- Fills a corner of a wood crusher's infeed that the knives don't sweep, so that branches don't jam there.
- Sizes are from the rotor's axis, seen from the front (x right, y up), and outward from the casing wall's outer face.
- Wood of up to 20 kg slides toward the wall, down a 56° slope.
- At the wall, seen along that slope, the knives sweep radius 276 about (0, 27).
- The infeed's roof meets the wall with its underside at y 214, and rises outward at 64°.
- On the right, an anvil's face stands at x 249. The anvil must stay free to slide.
- The part is welded to wall and roof. One to a machine, 300 a year.

A flat triangle is enough to cut off a corner between two planes, so this is one laser-cut piece of 4 mm S235 with no bends.

Its short side, 69 long, lies on the wall from (248, 156) to (210, 214). Those points are 4 to 5 outside the knives' circle, but they lie on the plate's back. Seen along the slope, its edge on the wood's side lies on the circle or up to 2.5 inside it, so wood that follows the plate arrives where it is cut. The third corner is 108 up the roof, again at x 248. All of it stays 1 clear of the anvil.

That length makes the slope gentle: wood coming down the slide meets the plate at about 15°, and is pushed aside instead of stopped. The plate's thickness lies on the side of the wood, and the welds run along wall and roof.

The model, in OpenSCAD:

```openscad
// Throat deflector. Leads wood out of the corner that the knives don't sweep.

$fn = 96;

SHELL_T = 4;
CASE_Y = 140;
HOPPER_X1 = 265;
THROAT_Z1 = 858;
SPOUT_ANGLE = 64;
// where it meets the roof's end and the casing, and how far it runs up the roof
DEFLECTOR_X = 210;
DEFLECTOR_Z = 791;
DEFLECTOR_L = 108;
ANVIL_T = 12;
ANVIL_PLAY = 0.5;

function polar(r, angle, centre = [0, 0]) = centre + r * [cos(angle), sin(angle)];

// In the product: on the casing's front beside the outer anvil, at the roof's end, and up the roof.
// Here x is from the rotor's axis, y runs to the rear from the casing's middle (the wall's outer face is at -140),
// and z is up from the floor (the rotor's axis is at 635).
function deflector_corners() =
    let (
        x = HOPPER_X1 - SHELL_T - ANVIL_T - 2 * ANVIL_PLAY,
        end = [-CASE_Y, THROAT_Z1 - SHELL_T / cos(SPOUT_ANGLE)],
        tip = polar(DEFLECTOR_L, 180 - SPOUT_ANGLE, end)
    )
    [[x, -CASE_Y, DEFLECTOR_Z], [DEFLECTOR_X, end[0], end[1]], [x, tip[0], tip[1]]];

// The corners laid flat: the first at the origin, the second on +x, the third below the x axis.
function flat_corners(corners) =
    let (
        edge = corners[1] - corners[0],
        side = corners[2] - corners[0],
        length = norm(edge)
    )
    [[0, 0], [length, 0], [side * edge / length, -norm(cross(side, edge)) / length]];

module deflector() {
    linear_extrude(height = SHELL_T)
        polygon(flat_corners(deflector_corners()));
}

deflector();
```
